- Housing for the power cable's entry on a servo motor: it covers live 220 V joints and anchors the cable.
- Datum: a point on the motor's flat top. x is to the right, y forward, z up.
- M2.5 threads at x ±10.5, y 0.5.
- Winding plug at x −1.5, y −6.9: 10 x 3.6 mm, 2.4 high, with three cores that rise and bend forward.
- Earth screw with lug at x 9, y −7, 4.4 high.
- Cable 6 mm, leaving forward at z 6.5. Its crimped flange, 12 x 7.6 x 0.8 mm, has its front at y 8.95 and must not move or turn.
- Seal: a 1 mm gasket that works at 0.8, with an arch 9.2 mm wide round the cable from y 9.95 to 12.05, and a 1 mm lip between it and the flange.
- Room: 35 mm wide, 13.5 mm behind the datum, 17 high.
- IP65, about 100 °C. 20,000 a year.

Live joints in a warm, closed space call for an insulating, flame-retardant material. PA6-GF30 V0 is injection-moulded with 1.8 mm walls, and the mould parts on the underside.

The hood is 28 mm wide and 24 mm long, and its top is 14 mm above the motor. That leaves height for the cores to bend over the plug. Sides and rear slope in above a low knee.

Two feet, 5.2 mm across and 0.8 mm high, stand on the metal. They take the screws' force and fix the gasket's squeeze. The screw heads sit low, in pockets open from above, so short screws do.

The front wall has an arch 8.8 mm wide, which squeezes the seal's 9.2 mm arch. Just behind it, a rib on each side of the cable's flange stops twist, and a finger behind the flange stops it being pushed in. The front wall takes pull through the seal's lip.

The model, in CadQuery:

```python
"""Power hood. x and y are as in the brief; z = 0 is the hood's underside, 0.8 mm above the motor's top."""

from math import radians, tan
import cadquery as cq

MOULD_DRAFT = 1
CLEAR = {2.5: 2.9, 3: 3.4}
CABLE_D = 6
GASKET_FITTED = 0.8
FOOT_D = 5.2
GROMMET_SQUEEZE = 0.4
FERRULE_W = 12
FERRULE_T = 0.8
FERRULE_WALL = 0.5
FERRULE_PLAY = 0.15
ANCHOR_RIB = 1.5
HOOD_W = 28
HOOD_L = 24
HOOD_H = 13.2
HOOD_KNEE = 5.2
HOOD_TOP_W, HOOD_TOP_L, HOOD_WALL, HOOD_KNEE_R = 17.6, 16.5, 1.8, 4
HOOD_SCREW_X, HOOD_SCREW_Y, HOOD_SCREW_Z, HOOD_POCKET_W, HOOD_POCKET_L = 10.5, 0.5, 3.4, 5, 6.8
HOOD_CABLE_Z = 5.7
TAB_W = 9.2
TAB_LIP_T = 1
HOOD_BOSS_WALL = 1


def slope(angle, length):
    return length * tan(radians(angle))


HOOD_SCREWS = [(side * HOOD_SCREW_X, HOOD_SCREW_Y) for side in (-1, 1)]
TAB_IN = HOOD_L / 2 - HOOD_WALL - 0.25
HOOD_BOSS_IN, HOOD_BOSS_L = HOOD_SCREW_X - HOOD_POCKET_W / 2 - HOOD_BOSS_WALL, HOOD_POCKET_L + 2 * HOOD_BOSS_WALL
HOOD_FLANGE_Y = TAB_IN - TAB_LIP_T


def hood_form(wall=0):
    """The hood's outside, or with a wall its room: upright to the knee, then sloping at both sides and at the rear."""
    side, end, top = HOOD_W / 2 - wall, HOOD_L / 2 - wall, HOOD_H - wall
    knee, lean = HOOD_KNEE - wall * 0.35, slope(MOULD_DRAFT, HOOD_KNEE)
    roof, ridge = HOOD_TOP_W / 2 - wall * 0.55, HOOD_L / 2 - HOOD_TOP_L + wall * 0.45
    profile = (
        cq.Workplane("YZ", origin=(-HOOD_W, 0, 0))
        .polyline([(-end, 0), (end, 0), (end - slope(MOULD_DRAFT, top), top), (ridge, top), (lean - end, knee)])
        .close()
        .extrude(2 * HOOD_W)
    )
    section = (
        cq.Workplane("XZ", origin=(0, HOOD_L, 0))
        .polyline([(-side, 0), (side, 0), (side - lean, knee), (roof, top), (-roof, top), (lean - side, knee)])
        .close()
        .extrude(2 * HOOD_L)
    )
    if not wall:
        section = section.edges("|Y").filter(lambda edge: abs(edge.Center().z - knee) < 0.01).fillet(HOOD_KNEE_R)
    return profile.intersect(section)


def tab_shape(width, foot, lean=0, y=0):
    """The arch round the cable, in the hood's front wall."""
    r = width / 2
    return (
        cq.Workplane("XZ", origin=(0, y, 0))
        .moveTo(-r, HOOD_CABLE_Z)
        .threePointArc((0, HOOD_CABLE_Z + r), (r, HOOD_CABLE_Z))
        .lineTo(r + lean, foot)
        .lineTo(-r - lean, foot)
        .close()
    )


def hood_room():
    lean = slope(MOULD_DRAFT / 2, HOOD_CABLE_Z)
    side, tip, stop = FERRULE_W / 2 + FERRULE_PLAY + lean, CABLE_D / 2 + FERRULE_WALL + 0.3, HOOD_FLANGE_Y - FERRULE_T - FERRULE_PLAY - lean

    def rib_outline(grow=0):
        inner, outer = side - grow, side + ANCHOR_RIB + grow
        front, rear = HOOD_L / 2 + grow, HOOD_SCREW_Y + HOOD_BOSS_L / 4 - grow
        finger_front, finger_rear = stop + grow, stop - ANCHOR_RIB - grow
        return [(inner, front), (inner, finger_front), (tip - grow, finger_front), (tip - grow, finger_rear),
                (inner, finger_rear), (inner, rear), (outer, rear), (outer, front)]

    room = hood_form(HOOD_WALL).edges().filter(lambda edge: edge.Center().z > 0.1).fillet(HOOD_WALL / 3)
    boss_sketch = (
        cq.Sketch()
        .push([(s * (HOOD_BOSS_IN + HOOD_W / 4), HOOD_SCREW_Y) for s in (-1, 1)])
        .rect(HOOD_W / 2, HOOD_BOSS_L)
        .reset()
        .vertices()
        .fillet(1.5)
    )
    bosses = cq.Workplane("XY").placeSketch(boss_sketch).extrude(HOOD_H, taper=-MOULD_DRAFT)
    # a rib on each side of the ferrule's flange, and a finger behind it
    rib = (
        cq.Workplane("XY")
        .polyline(rib_outline())
        .close()
        .workplane(offset=HOOD_H)
        .polyline(rib_outline(slope(MOULD_DRAFT / 2, HOOD_H)))
        .close()
        .loft(ruled=True)
    )
    return room.cut(bosses).cut(rib).cut(rib.mirror("YZ"))


def make_power_hood():
    cable_arch = tab_shape(TAB_W - GROMMET_SQUEEZE, 0, 0.3, y=HOOD_L / 2 - 2 * HOOD_WALL).extrude(-HOOD_L)
    pocket_sketch = (
        cq.Sketch()
        .push(HOOD_SCREWS)
        .rect(HOOD_POCKET_W, HOOD_POCKET_L)
        .reset()
        .vertices()
        .fillet(0.8)
    )
    pockets = (
        cq.Workplane("XY", origin=(0, 0, HOOD_SCREW_Z))
        .placeSketch(pocket_sketch)
        .extrude(HOOD_H, taper=-MOULD_DRAFT)
    )
    # two feet stand on the housing, carry the screws' force and limit the seal's squeeze
    feet = (
        cq.Workplane("XY", origin=(0, 0, -GASKET_FITTED))
        .pushPoints(HOOD_SCREWS)
        .circle(FOOT_D / 2)
        .extrude(GASKET_FITTED)
    )
    screw_holes = (
        cq.Workplane("XY", origin=(0, 0, -2 * GASKET_FITTED))
        .pushPoints(HOOD_SCREWS)
        .circle(CLEAR[2.5] / 2)
        .extrude(2 * HOOD_H)
    )
    return hood_form().cut(hood_room()).cut(cable_arch).cut(pockets).union(feet).cut(screw_holes)


result = make_power_hood()
```
